This piece closes the hub of a six-rotor frame from above and carries the buyer's electronics. Datum is the hub's centre. Arms lie every 60° from +x, and the craft flies toward -y, which the user must be able to see at a glance.

Below it, arm clamps are held by M3 screws at 105 and 121 mm along each arm, 12.5 mm either side. Six 2 mm panels stand 107 mm out, midway between arms, each with two 5 mm tabs 36 mm apart.

On top go a flight controller with a 35 mm square base, stuck down at the centre, and two antenna masts at x = ±74.5, y = -1. The masts' M3 screws lie on circles of 19 to 43 mm. Gear is also tied on with 25 mm straps, and leads must pass through.

Each motor lifts 20 N at 425 mm from the centre. Every gram counts. Yearly need: 1,000.

Each arm brings about 20 x 312 = 6.2 N m into the hub, which this plate shares with the floor below. Carbon/epoxy sheet, 2 mm thick, is stiff and light enough, and routing it needs no tool of its own.

The blank is a hexagon, 244 mm across flats. Five sides are recessed by 10 mm to save weight, which still leaves 4 mm of sheet outside the panels' slots. The front side stays straight, and with an arrow cut behind it the heading is plain.

A disc 50 mm across stays solid at the centre, since the controller's base measures 49.5 mm over its corners. Four ring sectors are cut out round it. Each mast gets four 4 mm wide slots that cover its screw circles. Twelve slots of 27 x 3.5 mm take the straps, and two 22 x 9.5 mm windows pass leads. Other windows lie over the arm roots, between the clamp screws. Sharp inside corners are rounded to 1.1 mm, as the cutter leaves them.

Routing leaves the cut edges sharp, and sharp carbon would chafe the leads and straps that run over them. All cut edges are therefore broken by 0.2 mm, by hand after routing, before the plate is fitted; the program draws them sharp.

CAD program (CadQuery, mm):

```python
"""Top plate."""

import math

import cadquery as cq

ARMS = 6
ARM_STEP = 360 / ARMS
SHEET = 2
SCREW_HOLE = 3.2  # clearance for M3
ROUTED_R = 1.1  # inside corners of the plates, as the cutter leaves them
# Cut edges are broken 0.2 by hand, since leads and straps run over them; they are drawn sharp
CLAMP_SCREWS = 25  # tightened until the halves meet: 0.5 N m above the nut's drag, and 1 N m does no harm
ROOT_CLAMPS = (105, 121)  # from the hub's centre
HUB_FLAT, HUB_CORNER, HUB_CORNER_R = 122, 134, 3  # from the centre
FRONT = 270  # the side that the arrow points to
RECESS_DEPTH, RECESS_FLOOR, RECESS_MOUTH, RECESS_R = 10, 58, 78, 8
ARM_WINDOW = (22, 12)
SECTOR_INNER, SECTOR_OUTER, SECTOR_ANGLE, SECTOR_START = 25, 42, 45, 45
ARROW_TAIL, ARROW_BARB, ARROW_TIP, ARROW_SHAFT, ARROW_HEAD = 73, 91, 102.5, 9, 32
TRIANGLE = ((10.5, 80), (25, 57), (40.5, 72))
MAST_AT, MAST_HOLE, MAST_ANGLE = (74.5, -1), 5.5, 37.5
MAST_SLOT_FROM, MAST_SLOT_TO, MAST_SLOT_WIDTH = 9.5, 21.5, 4
LEAD_WINDOW_AT, LEAD_WINDOW = (74.5, -27), (22, 9.5)
STRAP_AT, STRAP_PITCH, STRAP_COUNT = (70, 52), 12, 3
STRAP_LENGTH, STRAP_WIDTH, STRAP_ANGLE = 27, 3.5, 113
WEB_R = 107  # from the hub's centre, one in each side
WEB_WIDTH = 41  # it is as high as the gap, and the plates pinch it as the clamps close
TAB_WIDTH, TAB_SLOT = 5, (6.5, 2.1)  # the tab's corners meet the slot's round ends
TAB_PITCH = WEB_WIDTH - TAB_WIDTH
ARM_ANGLES = [k * ARM_STEP for k in range(ARMS)]
SIDE_ANGLES = [angle + ARM_STEP / 2 for angle in ARM_ANGLES]
ROOT_MIDDLE = sum(ROOT_CLAMPS) / 2


def turned(point, angle):
    x, y = point
    c, s = math.cos(math.radians(angle)), math.sin(math.radians(angle))
    return (x * c - y * s, x * s + y * c)


def clamp_holes(stations):
    return [(x, side * CLAMP_SCREWS / 2) for x in stations for side in (1, -1)]


ROOT_HOLES = [turned(hole, angle) for angle in ARM_ANGLES for hole in clamp_holes(ROOT_CLAMPS)]


def routed_window(points):
    """A window through the given corners, rounded as the cutter leaves them."""
    return cq.Workplane("XY").polyline(points).close().extrude(SHEET).edges("|Z").fillet(ROUTED_R)


def pinwheel(inner, outer, start):
    """Four ring sectors round a solid centre."""
    middle, end = start + SECTOR_ANGLE / 2, start + SECTOR_ANGLE
    sector = (
        cq.Workplane("XY")
        .moveTo(*turned((inner, 0), start))
        .lineTo(*turned((outer, 0), start))
        .threePointArc(turned((outer, 0), middle), turned((outer, 0), end))
        .lineTo(*turned((inner, 0), end))
        .threePointArc(turned((inner, 0), middle), turned((inner, 0), start))
        .close()
        .extrude(SHEET)
        .edges("|Z")
        .fillet(ROUTED_R)
    )
    wheel = sector
    for angle in (90, 180, 270):
        wheel = wheel.union(sector.rotate((0, 0, 0), (0, 0, 1), angle))
    return wheel


def notch(edge, depth, floor, mouth):
    """A recess with sloping flanks, cut into an edge that lies at x = edge."""
    return (
        cq.Workplane("XY")
        .polyline([(edge - depth, -floor / 2), (edge + depth, floor / 2 - mouth), (edge + depth, mouth - floor / 2), (edge - depth, floor / 2)])
        .close()
        .extrude(SHEET)
    )


def hub_blank(recessed=()):
    """What both hub plates share: a hexagon with blunt corners, the clamp screws' holes and the webs' slots."""
    over_corners = 2 / math.cos(math.pi / ARMS)  # diameter over the corners, per distance from centre to flat
    corners = (
        cq.Workplane("XY")
        .polygon(ARMS, HUB_CORNER * over_corners)
        .extrude(SHEET)
        .rotate((0, 0, 0), (0, 0, 1), ARM_STEP / 2)
    )
    blank = (
        cq.Workplane("XY")
        .polygon(ARMS, HUB_FLAT * over_corners)
        .extrude(SHEET)
        .intersect(corners)
        .edges("|Z")
        .fillet(HUB_CORNER_R)
    )
    if recessed:
        recess = notch(HUB_FLAT, RECESS_DEPTH, RECESS_FLOOR, RECESS_MOUTH)
        for angle in recessed:
            blank = blank.cut(recess.rotate((0, 0, 0), (0, 0, 1), angle))
        # the recesses' corners lie nearer the centre than the hexagon's
        blank = (
            blank.edges("|Z")
            .filter(lambda e: e.Center().Length < HUB_CORNER - HUB_CORNER_R)
            .fillet(RECESS_R)
        )
    blank = blank.pushPoints(ROOT_HOLES).circle(SCREW_HOLE / 2).cutBlind(SHEET)
    for angle in SIDE_ANGLES:
        tabs = [turned((WEB_R, side * TAB_PITCH / 2), angle) for side in (1, -1)]
        blank = blank.pushPoints(tabs).slot2D(*TAB_SLOT, angle + 90).cutBlind(SHEET)
    return blank


lead_window = (
    cq.Workplane("XY")
    .pushPoints([LEAD_WINDOW_AT])
    .rect(*LEAD_WINDOW)
    .extrude(SHEET)
    .edges("|Z")
    .fillet(ROUTED_R)
)
# foot of an antenna mast
mast_cuts = (
    cq.Workplane("XY", origin=(*MAST_AT, 0))
    .circle(MAST_HOLE / 2)
    .extrude(SHEET)
    .polarArray((MAST_SLOT_FROM + MAST_SLOT_TO) / 2, MAST_ANGLE, 360, 4)
    .slot2D(MAST_SLOT_TO - MAST_SLOT_FROM + MAST_SLOT_WIDTH, MAST_SLOT_WIDTH)
    .extrude(SHEET)
)
side_cuts = routed_window(TRIANGLE).union(lead_window).union(mast_cuts)
for end in (1, -1):
    straps = (
        cq.Workplane("XY", origin=(STRAP_AT[0], end * STRAP_AT[1], 0))
        .rarray(STRAP_PITCH, 1, STRAP_COUNT, 1)
        .slot2D(STRAP_LENGTH, STRAP_WIDTH, end * STRAP_ANGLE)
        .extrude(SHEET)
    )
    side_cuts = side_cuts.union(straps)
side_cuts = side_cuts.mirror("YZ", union=True)

barb = [(ARROW_SHAFT / 2, -ARROW_TAIL), (ARROW_SHAFT / 2, -ARROW_BARB), (ARROW_HEAD / 2, -ARROW_BARB)]
arrow = routed_window([*barb, (0, -ARROW_TIP), *[(-x, y) for x, y in reversed(barb)]])
arm_windows = (
    cq.Workplane("XY")
    .polarArray(ROOT_MIDDLE, 0, 360, ARMS)
    .rect(*ARM_WINDOW)
    .extrude(SHEET)
    .edges("|Z")
    .fillet(ROUTED_R)
)
plate = (
    hub_blank([angle for angle in SIDE_ANGLES if angle != FRONT])
    .cut(arm_windows)
    .cut(pinwheel(SECTOR_INNER, SECTOR_OUTER, SECTOR_START))
    .cut(arrow)
    .cut(side_cuts)
)

result = plate
```
